At each lower corner of a small flying craft, two tubes meet at a right angle in a two-part joint. The lower part is also the leg. Design the upper part.

1. Datum: the point where the two tube axes cross. Both axes lie in one level plane.
2. The tubes are 6 mm across. One ends 5 mm from the datum and the other 8 mm; either may lie along either arm.
3. The leg's flat top is 0.3 mm below the axes. It has grooves for the tubes, and 2.5 mm pilot holes for 3 mm screws at 19 mm along each arm, 6.2 mm to both sides of the tube's axis.
4. The joint must grip both tubes and hold the corner square.
5. Each leg carries 20 N at rest. Sliding over a floor drags its tip with about 12 N, 45 mm below the axes.
6. Four a year.

The cap has to press two tubes into the leg, so it is an L-shaped plate with a groove along each arm. It is printed in ABS on its flat top: the grooves then open upward and need no support.

Its underside stays 0.3 mm above the axes. With the leg's own 0.3 mm that leaves a 0.6 mm gap, so the screws squeeze the tubes before the faces can meet. Above each groove 4 mm of plastic remains.

Both grooves stop 4 mm from the datum. That clears the longer tube's end by 1 mm, and lets the same cap serve whichever way round the tubes lie.

Four 3.4 mm clearance holes match the leg's pilots. Each pair straddles its tube, so the grip is even. The arms are 20 mm wide, which leaves 2.1 mm outside each hole, and the outer corner is rounded to 12 mm.

The part in build123d (millimetres):

```python
"""Leg cap."""

from build123d import *

RAIL_D = 6
LEAD_IN = 0.5
CLEAR_D = 3.4
LEG_ARM = 26
LEG_W = 20
LEG_CORNER = 12
LEG_CAP = 7
LEG_GAP = 0.6
LEG_SCREWS = [(19, -6.2), (19, 6.2), (-6.2, 19), (6.2, 19)]
LEG_STOP = 4
X, Y, Z = Vector(1, 0, 0), Vector(0, 1, 0), Vector(0, 0, 1)
STANDING = (Align.CENTER, Align.CENTER, Align.MIN)


def post(d, at, way, length, mode=Mode.ADD):
    with Locations(Plane(origin=at, z_dir=way)):
        Cylinder(d / 2, length, align=STANDING, mode=mode)


def mouth(d, at, way, width=LEAD_IN):
    """A 45 degree lead-in or countersink on a hole."""
    with Locations(Plane(origin=at, z_dir=way)):
        Cone(d / 2 + width, d / 2, width, align=STANDING, mode=Mode.SUBTRACT)


def hole(d, at, way, depth):
    post(d, at, way, depth, Mode.SUBTRACT)


def tube_bore(at, way, length, through=True):
    """The seat of a 6 mm tube, as it stands when the clamp is drawn shut."""
    hole(RAIL_D, at, way, length)
    mouth(RAIL_D, at, way)
    if through:
        mouth(RAIL_D, Vector(at) + way * length, -way)


def leg_outline():
    with BuildSketch() as outline:
        side = LEG_W / 2
        Polygon((-side, -side), (LEG_ARM, -side), (LEG_ARM, side), (side, side), (side, LEG_ARM), (-side, LEG_ARM), align=None)
        fillet(outline.vertices().sort_by(Axis((0, 0, 0), (1, 1, 0)))[0], LEG_CORNER)
        fillet(outline.vertices().filter_by(lambda v: max(v.X, v.Y) > side - 1), 1.5)
    return outline.sketch


def leg_grooves():
    for way in (X, Y):
        tube_bore(way * LEG_ARM, -way, LEG_ARM - LEG_STOP, through=False)


with BuildPart() as cap:
    extrude(leg_outline(), amount=LEG_CAP)
    split(bisect_by=Plane.XY.offset(LEG_GAP / 2), keep=Keep.TOP)
    chamfer(cap.edges().group_by(Axis.Z)[-1], 0.4)
    leg_grooves()
    for x, y in LEG_SCREWS:
        hole(CLEAR_D, (x, y, 0), Z, LEG_CAP)

result = cap.part
```
